In a binocular eyepiece the picture needs a sharp round border, 17 mm across, lying 7 mm ahead of the field lens, where the image forms. The same part keeps the lenses in their cell. The field lens is 19.3 mm across with a clear middle of 18.2 mm; its front rim lies 3.5 mm inside the cell's mouth, which has an M20 × 0.5 inside thread 4 mm deep. The eyepiece slides in a tube of 22 mm bore, with free room up to 12 mm ahead of the lens. Stray light inside must be kept down. Each pair has two, so 24,000 are made a year, and the lenses must come out again for cleaning.

One threaded ring can retain the lens and carry the border, if it is long enough to reach the image. It is 8 mm long. The rear 3.5 mm screws into the cell and presses on the lens rim; the rest stands out ahead of the cell, inside the 22 mm tube.

The border is a 17 mm edge only 0.3 mm wide, 0.8 to 1.1 mm from the front, so it lies 7 mm from the lens. A long 17 mm bore would blur the border and shine at grazing angles. Behind the edge the bore therefore widens to the lens's clear 18.2 mm.

The ring is turned from aluminium 6061 and anodised black. The M20 × 0.5 thread runs its full length, over 0.55 mm of wall at the thread's root. Slots across the front take a spanner, so the lenses can come out.

The part in FreeCAD (millimetres):

```python
"""Field stop. Holds the lenses in the cell; the image falls at its narrow edge."""

import FreeCAD as App
import Part
from FreeCAD import Vector

NOTCH_W = 1
NOTCH_DEPTH = 0.6
STOP_THREAD = (20, 0.5)
STOP_D = 17
STOP_L = 8
STOP_EDGE = 0.8
FIELD_CLEAR = 18.2


def spun(*outline):
    """A round body from the (diameter, z) corners of its section."""
    points = [Vector(d / 2, 0, z) for d, z in outline]
    section = Part.Face(Part.makePolygon(points + points[:1]))
    return section.revolve(Vector(0, 0, 0), Vector(0, 0, 1), 360)


def notches(z, across):
    """Spanner slots across a front face."""
    length = across + 2
    return Part.makeBox(
        length, NOTCH_W, NOTCH_DEPTH, Vector(-length / 2, -NOTCH_W / 2, z)
    )


chamfer = 0.3

ring = spun(
    (FIELD_CLEAR, 0),
    (STOP_THREAD[0], 0),
    (STOP_THREAD[0], STOP_L - chamfer),
    (STOP_THREAD[0] - 2 * chamfer, STOP_L),
    (FIELD_CLEAR, STOP_L),
    (FIELD_CLEAR, STOP_L - 2),
    (STOP_D, STOP_EDGE + 0.3),
    (STOP_D, STOP_EDGE),
    (FIELD_CLEAR, STOP_EDGE),
).cut(notches(0, STOP_THREAD[0]))

result = ring
Part.show(result)
```
